A laser's fibre runs in a 20 mm conduit that slides up and down beside a moving machine slide. The guide keeps it at a set distance, so the slide's tail never sweeps into it.

Datum: the slide's upright flank, at the level of its base.

- The flank has two M4 threads, 40 mm apart and 8 mm above the base.
- The conduit passes upright, its centre 34 mm out from the flank, midway between the threads.
- It runs in a bought split bush that snaps into a 40 mm hole in 3 mm sheet. The bush's rim is 46 mm across.
- The fibre's plug goes through before the bush is fitted.
- Allow 30 N of pull from the conduit. The slide travels at up to 500 mm/s.
- Yearly need: 120.

The bush already asks for 3 mm sheet, so the whole guide is one angle bent from 3 mm DC01.

The upright leg lies on the flank, from 8 mm below the base to 16 mm above it, with two 4.5 mm holes for the screws. The flat leg sits at the bottom and reaches 64 mm out. Its 40 mm hole is centred at 34 mm, which keeps the bush's rim 5 mm clear of the bend's inner radius and leaves 10 mm of metal outside the hole.

At 60 mm long there is also 10 mm beside the hole at each end. A pull of 30 N bends the root with 30 × 34 = 1,020 N mm, about 11 MPa in a 60 × 3 mm section.

Free corners are rounded to 4 mm, because cables and hands pass here. The part is powder coated.

The model, in OpenSCAD:

```openscad
// Fibre guide. Carries the fibre along beside the Y slide, so that the slide's tail never sweeps into it.

$fn = 96;

SIDES = [-1, 1];
CLEAR_4 = 4.5;
THICK = 3;
GROMMET_HOLE = 40;
FLOOR_Z = 16;
EYE_OUT = 34;
EYE_DROP = 8;
EYE_HOLES = 40;

WIDTH = 60;
REACH = EYE_OUT + 30;
HEIGHT = FLOOR_Z + EYE_DROP;
CORNER = 4;
eps = 0.01;


// A rectangle from the origin, rounded at the origin only.
module bend(size, r) {
    hull() {
        translate([r, r]) circle(r);
        polygon([[size.x, 0], size, [0, size.y]]);
    }
}

// The section of a sheet, bent at an inner radius of one thickness.
module folded(size, t) {
    difference() {
        bend(size, 2 * t);
        translate([t, t]) bend(size, t);
    }
}

// A flange that stands on the x axis, with its free corners rounded.
module flange(width, length, r) {
    hull() {
        for (s = SIDES)
            translate([s * (width / 2 - r), length - r]) circle(r);
        translate([-width / 2, -eps]) square([width, eps]);
    }
}

// One fold, with its free corners rounded.
module angle_strip() {
    intersection() {
        translate([-WIDTH / 2, 0, 0])
            rotate([90, 0, 90])
                linear_extrude(WIDTH) folded([REACH, HEIGHT], THICK);
        translate([0, REACH + eps, 0])
            rotate([90, 0, 0])
                linear_extrude(REACH + 2 * eps) flange(WIDTH, HEIGHT, CORNER);
        translate([0, 0, -eps])
            linear_extrude(HEIGHT + 2 * eps) flange(WIDTH, REACH, CORNER);
    }
}


difference() {
    translate([0, 0, -EYE_DROP]) angle_strip();

    for (s = SIDES)
        translate([s * EYE_HOLES / 2, THICK + eps, FLOOR_Z / 2])
            rotate([90, 0, 0])
                cylinder(d = CLEAR_4, h = THICK + 2 * eps);

    translate([0, EYE_OUT, -EYE_DROP - eps])
        cylinder(d = GROMMET_HOLE, h = THICK + 2 * eps);
}
```
